The lower jaw of a servo press's welded steel C-frame needs a front wall between two side plates 364.6 mm apart, from the base plate up to the bed's underside 70.6 mm higher, flush with the side plates' front edges. It carries the operator's console, about 4 kg and 415 mm wide, which is fitted after the frame is welded and painted, when the space behind the wall can no longer be reached; five cables of up to 6.2 mm pass through to the console side by side, 32.6 mm above the base, from 15 mm left to 55 mm right of the middle. The ram presses on the bed with 9.8 kN, with peaks of 20 kN, and 150 frames are built a year.

The wall closes the jaw, holds the console and lets five cables through. It is laser-cut from 12.7 mm S235 plate, which welds readily to the rest of the frame.

The cable slot is 110 x 28 mm with 10 mm corners. It sits 20 mm right of the middle, as the cables do, and leaves about 17 mm beside the outer ones.

No one can hold a nut behind the wall once the frame is closed, so the console's four M6 screws go into threads in the plate itself. At 12.7 mm the thread is twice as long as the screw is thick.

Slot and threads leave 242 mm of width. Even if this wall alone carried the peak force, the stress would be 20,000 / (242 x 12.7) = 6.5 MPa.

The model, in OpenSCAD:

```openscad
// Apron, seen from the front: x = 0 is the middle, y is the height above the floor (the base plate's top lies at 643.4), and the front face lies on z = 0.

$fn = 96;

eps = 0.01;
stand_top = 618;
frame_w = 390;
side_t = 12.7;
inner_w = frame_w - 2 * side_t;
base_t = 25.4;
base_top = stand_top + base_t;
bed_top = 750;
bed_t = 36;
console_way = [20, 676];  // cable slot under the bed
console_way_size = [110, 28];
console_screws = [for (sx = [-1, 1], z = [668, 698]) [sx * 160, z]];


module rounded_rectangle(size, r) {
    offset(r) square([size[0] - 2 * r, size[1] - 2 * r], center = true);
}

// Holes from each point, down from z = 0.
module drill(points, d, depth) {
    for (p = points)
        translate([p[0], p[1], -depth - eps])
            cylinder(d = d, h = depth + 2 * eps);
}

module pocket(place, size, depth, r) {
    translate([place[0], place[1], -depth - eps])
        linear_extrude(depth + 2 * eps)
            rounded_rectangle(size, r);
}

// An upright plate between the side plates, from the base up; it is drawn flat, with y for the height.
module cross_plate(top, t) {
    translate([-inner_w / 2, base_top, -t])
        cube([inner_w, top - base_top, t]);
}

difference() {
    cross_plate(bed_top - bed_t, side_t);
    pocket(console_way, console_way_size, side_t, 10);
    drill(console_screws, 6, side_t);
}
```
